This fitting joins a drone's leg to its skid and stands on the ground through a rubber sole. The leg is a tube of 24 mm outside and 20 mm inside, nearly upright, which ends 8 mm above the skid's centre line. The skid, a 12 mm carbon tube, runs straight through, square to the leg. Both tubes are bonded, and two M2.5 screws also hold the leg from opposite sides, 13 mm above the skid's centre. The sole is 20 mm across and 5 mm thick, and is glued on below. A hard landing pushes up with 530 N. Expect wet grass and mud, and 400 pieces a year.

Everything except the skid's hole and the screws is round about the leg's axis, so the tee is turned from 6061-T6 bar and cross-drilled.

- The body is 25 mm across and runs from 9 mm below the skid's centre to 8 above, where its shoulder takes the leg's end. The landing load passes there in direct pressure, not through glue or screws.
- A plug of 19.75 mm goes 16 mm into the leg, with 0.25 mm of play for adhesive.
- The plug is bored to 15 mm for lightness. The 2.4 mm wall left holds the M2.5 threads.
- The skid's hole is 12.2 mm, for a 0.1 mm glue line. It leaves 1.4 mm to the bore above and to the recess below.
- The recess is 20.5 mm across and 1.5 mm deep, so its rim keeps the sole from being scraped off sideways.

The tee is tumbled and anodised against mud and wet.

CAD program (CadQuery, mm):

```python
"""Tee. The strut's foot: z up the strut, the skid along y, and a recess for the rubber sole."""

import cadquery as cq

PEG_PLAY = 0.25
STRUT_D = 24
STRUT_WALL = 2
PEG_D = STRUT_D - 2 * STRUT_WALL - PEG_PLAY
TEE_D, TEE_BELOW, TEE_ABOVE, TEE_SCREW_AT = 25, 9, 8, 13
TEE_PLUG_L, TEE_BORE, TEE_FLOOR, TEE_HOLE = 16, 15, 7.5, 12.2
FOOT_SEAT = 20.5
FOOT_SUNK = 1.5


def section(points):
    """A half section in the XZ plane through (radius, z) points, to be revolved."""
    return cq.Workplane("XZ").polyline(points).close()


TEE_TOP = TEE_ABOVE + TEE_PLUG_L
TEE_OUTSIDE = [(TEE_D / 2 - 1, -TEE_BELOW), (TEE_D / 2, 1 - TEE_BELOW), (TEE_D / 2, TEE_ABOVE), (PEG_D / 2, TEE_ABOVE), (PEG_D / 2, TEE_TOP - 1), (PEG_D / 2 - 0.5, TEE_TOP)]

sole = [(0, FOOT_SUNK - TEE_BELOW), (FOOT_SEAT / 2, FOOT_SUNK - TEE_BELOW), (FOOT_SEAT / 2, -TEE_BELOW)]
tee = section(TEE_OUTSIDE + [(TEE_BORE / 2, TEE_TOP), (TEE_BORE / 2, TEE_FLOOR), (0, TEE_FLOOR)] + sole).revolve(360, (0, 0), (0, 1))
tee = tee.cut(cq.Workplane("XZ").circle(TEE_HOLE / 2).extrude(TEE_D, both=True))
tee = tee.cut(cq.Workplane("XZ").center(0, TEE_SCREW_AT).circle(2.5 / 2).extrude(TEE_D, both=True))

result = tee
```
